The dust bin of a round robot slides in from the tail, and this catch, carried by the bin, locks it. Dimensions in mm: x to the tail from the body's centre, y from the middle, z from the floor.

Guides on the bin leave 46.2 across, with grooves from x = 146.9 to 148.9. A spring at x = 148 pushes up on the catch at z = 34 with 1.5 N. The bin's rear wall, outer radius 162, has a window 42 wide from z = 37.5 to 63 for the thumb. The bin's roof, underside z = 70.6, has a slot 12.6 wide from x = 149.5 to 158.2.

Over the slot is the robot's rim, whose lower edge is at z = 72.9 and whose inner face is at x = 158. The catch must hold there, let go after 3 of downward travel, and close by itself when the bin is pushed home. The full bin weighs 0.6 kg; a 3 g jolt makes 18 N. One per robot, 100,000 yearly.

Key, slide and bolt can be one PC-ABS moulding. Its base is a plate 45.6 mm wide and 1.8 mm thick that runs in the guides and closes the window from behind.

The thumb key fills the window's width with 0.4 mm to spare at each side and ends 0.3 mm inside the curved rear wall. It starts 3 mm above the window's lower edge, which stops it at full travel. Above it 9 mm stay open for the thumb.

The bolt rises through the roof's slot to z = 75.2, so it holds by 2.3 mm and clears the rim by 0.7 mm when pressed. Its front slopes at about 40°, and the rim pushes it down as the bin goes in. The upright rear face carries the load: 18 N × 3.5 mm on a root 11.8 by 4.2 mm is about 2 MPa.

The key and the block that carries the bolt are hollow to avoid sink marks. A small foot at the lower edge widens the seat of the spring.

The model, in CadQuery:

```python
"""Bin latch. Pressed down by its thumb key, it draws its bolt from behind the top shell's rim."""

import math
import cadquery as cq

THIN = 1.8
FINE = 0.5
BODY_R, TOP_R = 162.5, 160.6  # side wall at its foot and at the crest
SKIRT_Z = 25.5
TOP_Z = 79
BIN_Z1 = 72.4
LATCH_W, LATCH_Z0, LATCH_Z1, LATCH_X, LATCH_TRAVEL = 42, 37.5, 63, 147, 3


def wall_r(z):
    """Radius of the leaning side wall at a height."""
    return BODY_R + (TOP_R - BODY_R) * (z - SKIRT_Z) / (TOP_Z - SKIRT_Z)


def rect(y0, y1, z0, z1, r=0):
    """A rectangle's centre and its outline, with corners rounded by r."""
    outline = cq.Sketch().rect(y1 - y0, z1 - z0)
    if r:
        outline = outline.vertices().fillet(r).reset()
    return ((y0 + y1) / 2, (z0 + z1) / 2), outline


def along_x(placed, x0, x1, lean=0):
    """An outline of (y, z), true at x0 and extruded to x1; its sides lean in by the draft on the way."""
    (y, z), outline = placed
    return cq.Workplane("YZ", origin=(x0, y, z)).placeSketch(outline).extrude(x1 - x0, taper=lean)


def turned(profile):
    """A profile of (radius, z), revolved about the upright axis."""
    return cq.Workplane("YZ").polyline(profile).close().revolve(360, (0, 0), (0, 1))


BOLT_X, BOLT_Z, LATCH_SEAT = 157.8, 75.2, 34

key, top = (-LATCH_W / 2 + 0.4, LATCH_W / 2 - 0.4, LATCH_Z0 + LATCH_TRAVEL, 54), BIN_Z1 - THIN

plate = along_x(rect(-22.8, 22.8, LATCH_SEAT, top, 1), LATCH_X, LATCH_X + THIN)

thumb_key = along_x(rect(*key, 2.2), LATCH_X + 1, 165, FINE).intersect(
    turned([(0, 30), (wall_r(30) - 0.3, 30), (wall_r(60) - 0.3, 60), (0, 60)])
)

# the key's pocket ends in a round wall behind the thumb face
pocket_r = wall_r(50) - 2.3
pocket_x = math.sqrt(pocket_r**2 - 30**2)
key_pocket = along_x(
    rect(key[0] + THIN, key[1] - THIN, key[2] + THIN, key[3] - THIN, 0.6), LATCH_X - 1, 165, FINE
).intersect(
    cq.Workplane("XY", origin=(0, 0, 30))
    .moveTo(140, -30)
    .lineTo(pocket_x, -30)
    .threePointArc((pocket_r, 0), (pocket_x, 30))
    .lineTo(140, 30)
    .close()
    .extrude(30)
)

bolt = (
    cq.Workplane("XZ")
    .polyline([
        (153.6, top - 1),
        (BOLT_X, top - 1),
        (BOLT_X, BOLT_Z),
        (BOLT_X - 0.8, BOLT_Z - 0.1),
        (153.6, BIN_Z1 - 0.2),
    ])
    .close()
    .extrude(7, both=True)
    .intersect(along_x(rect(-5.9, 5.9, 60, 80), BOLT_X, 150, FINE))
)

bolt_pocket = along_x(
    rect(-4.3, 4.3, LATCH_Z1 + 0.5 + THIN, top - THIN, 0.6), LATCH_X - 1, BOLT_X - 2, FINE
)

result = (
    plate
    .union(thumb_key)
    .cut(key_pocket)
    .union(along_x(rect(-21, 21, LATCH_Z1 + 0.5, LATCH_Z1 + 2.5), LATCH_X + 1, 156.4, FINE))
    .union(along_x(rect(-3.5, 3.5, LATCH_SEAT, LATCH_SEAT + 2), LATCH_X + 1, LATCH_X + 4.5))
    .union(along_x(rect(-6.1, 6.1, LATCH_Z1 + 0.5, top), LATCH_X + 1, BOLT_X, FINE))
    .union(bolt)
    .cut(bolt_pocket)
)
```
